At the top of each of a robot's two masts we need a part that anchors a shock cord and seats the plastic guide in which the climbing arm slides. That makes two a year.

Datum: the mast's axis at its top end. The mast is 6061 square tube, 31.75 wide with 1.6 walls.
- Guide: its base, 35 across by 70 fore and aft, rests on your part. Its 28.05 square sleeve hangs down inside the mast. Two 3.5 tapping screws come from below, one 12 inward and 26 to the rear, the other 12 outward and 26 to the front. On the second mast the guide is turned half round.
- Cord: 3 mm, vertical, 45 inward of the axis, knotted above and below. It pulls up with 14 N at most.

If the arm is wound down onto its stop, the guide presses down with 620 N. The joint to the mast is permanent.

Everything here lies in one plane, so a flat laser-cut plate does it, with no bends. It is welded to the mast, hence 6061-T6, 4.76 mm thick.

The middle has a 28.85 mm square opening, 0.3 larger than the mast's bore, so the guide's sleeve drops through without catching an edge. The plate still covers nearly all of the mast's wall, and the 620 N goes straight down into the tube. Outside the mast at least 4 mm of plate stands out all round for the weld.

Fore and aft it is 66 mm deep, to reach the guide's screws. Their 4.5 mm holes are 26 mm from the axis, which leaves room for heads and driver beside the mast. Inward a 30 mm wide tongue carries the cord's 5.2 mm hole, small enough to stop the knots. 14 N on that tongue is negligible.

The model, in CadQuery:

```python
"""Cord plate."""

import cadquery as cq

IN = 25.4
HOLE_M4 = 4.5
HOLE_10 = 5.2
PLATE = 4.76
UPRIGHT = 1.25 * IN
WALL = 1.6
CORD_PLATE_OUT, CORD_PLATE_IN, CORD_PLATE_DEPTH, CORD_TONGUE_W, CORD_IN = 20, 84, 66, 30, 45
SLIDE_PLAY = 0.3
GUIDE_SCREWS = [(-12, -26), (12, 26)]

tongue = (
    cq.Workplane("XY")
    .center(-CORD_PLATE_IN / 2, 0)
    .rect(CORD_PLATE_IN, CORD_TONGUE_W)
    .extrude(PLATE)
)
inner_corners = cq.selectors.BoxSelector(
    (-CORD_PLATE_OUT - 1, -CORD_TONGUE_W / 2 - 1, -1),
    (-CORD_PLATE_OUT + 1, CORD_TONGUE_W / 2 + 1, PLATE + 1),
)
plate = (
    cq.Workplane("XY")
    .rect(2 * CORD_PLATE_OUT, CORD_PLATE_DEPTH)
    .extrude(PLATE)
    .union(tongue)
    .edges(inner_corners).fillet(6)
    .edges("|Z and <X").fillet(5)
    .edges("|Z and (<Y or >Y)").fillet(3)
)

opening = UPRIGHT - 2 * WALL + SLIDE_PLAY
plate = plate.cut(cq.Workplane("XY").rect(opening, opening).extrude(PLATE))
plate = (
    plate.faces(">Z").workplane(origin=(0, 0, PLATE))
    .pushPoints([(-CORD_IN, 0)])
    .hole(HOLE_10)
)
plate = (
    plate.faces(">Z").workplane(origin=(0, 0, PLATE))
    .pushPoints(GUIDE_SCREWS)
    .hole(HOLE_M4)
)

result = plate
```
